Each end of a rigid vacuum pipe needs a port that clamps to an ISO-K 100 line. Sizes are in mm.

- Outside 130, thickness 12.
- A centring ring enters a recess 102.2 across and 4.5 deep. Its O-ring seals on the face around it, at Ra 0.8 µm or finer.
- Claws hook into the back between 115 and 125 across, 2 deep.
- A 3 mm wire ring sits half sunk in the rim, 6 behind the face.
- A 304L tube, 101.6 ± 0.1 outside and 97.4 bore, comes in from the back and is joined for good. It is cut to suit the depth chosen here.
- The joint carries 330 Nm and 1,000 N, leaks under 1e-9 mbar l/s of helium and traps no gas on the vacuum side.
- Service to 150 °C, in ammonia and silane residues.
- Quantity: 300 a year.

The standard fixes the outside, so the real choice is how the tube meets the ring. I sink a socket 5.5 deep into the back. At 101.9 across it centres the tube within 0.2 at worst. Between socket and recess stands a square lip 2.0 thick, about the tube's own wall, so lip and tube melt evenly in one unbroken weld from inside. The lip's bore is 97.4, flush with the tube. Stitches outside leave the socket open to the air, so nothing is trapped.

With the inner weld 1.5 deep and carrying everything, the lip bends at about 104 MPa. 304L yields at roughly 130 MPa at 150 °C, and it matches the tube for welding.

The ring is turned from hollow bar, back and claw groove first. Seal face and recess come last, in one chucking, so they run true and the tool marks stay concentric. Chamfers of 0.5 lead in the tube and the centring ring.

The part in CadQuery (millimetres):

```python
"""Flange. The seal face lies on z = 0 and looks up; the tube enters from below."""

import cadquery as cq

TUBE_D = 101.6
WALL = 2.1
BORE = TUBE_D - 2 * WALL
FLANGE_D = 130
FLANGE_T = 12
RECESS_D = 102.2  # takes the lip of an ISO 100 centring ring
RECESS_DEPTH = 4.5
RIM_GROOVE_R = 1.5  # takes the retaining ring of a loose ISO-F 100 collar
CLAW_INNER_D = 115  # groove in the back for ISO-K claw clamps
CLAW_OUTER_D = 125
CLAW_DEPTH = 2
SOCKET_D = TUBE_D + 0.3  # centres the sized end of a 4 inch tube
SOCKET_DEPTH = 5.5  # leaves a square weld lip about as thick as the tube's wall
CHAMFER = 0.5

back = cq.Plane.XY(origin=(0, 0, -FLANGE_T))
flange = cq.Workplane(back).circle(FLANGE_D / 2).circle(BORE / 2).extrude(FLANGE_T)

# Centring recess and tube socket
recess = cq.Workplane("XY").circle(RECESS_D / 2).extrude(-RECESS_DEPTH)
socket = cq.Workplane(back).circle(SOCKET_D / 2).extrude(SOCKET_DEPTH)
flange = flange.cut(recess).cut(socket)
flange = flange.faces("<Z or >Z").edges().chamfer(CHAMFER)

# Claw groove
claw_groove = (
    cq.Workplane(back)
    .circle(CLAW_OUTER_D / 2)
    .circle(CLAW_INNER_D / 2)
    .extrude(CLAW_DEPTH)
)
flange = flange.cut(claw_groove)

# Rim groove
rim_groove = (
    cq.Workplane("XZ")
    .moveTo(FLANGE_D / 2, -FLANGE_T / 2)
    .circle(RIM_GROOVE_R)
    .revolve(360, (0, 0, 0), (0, 1, 0))
)
flange = flange.cut(rim_groove)

result = flange
```
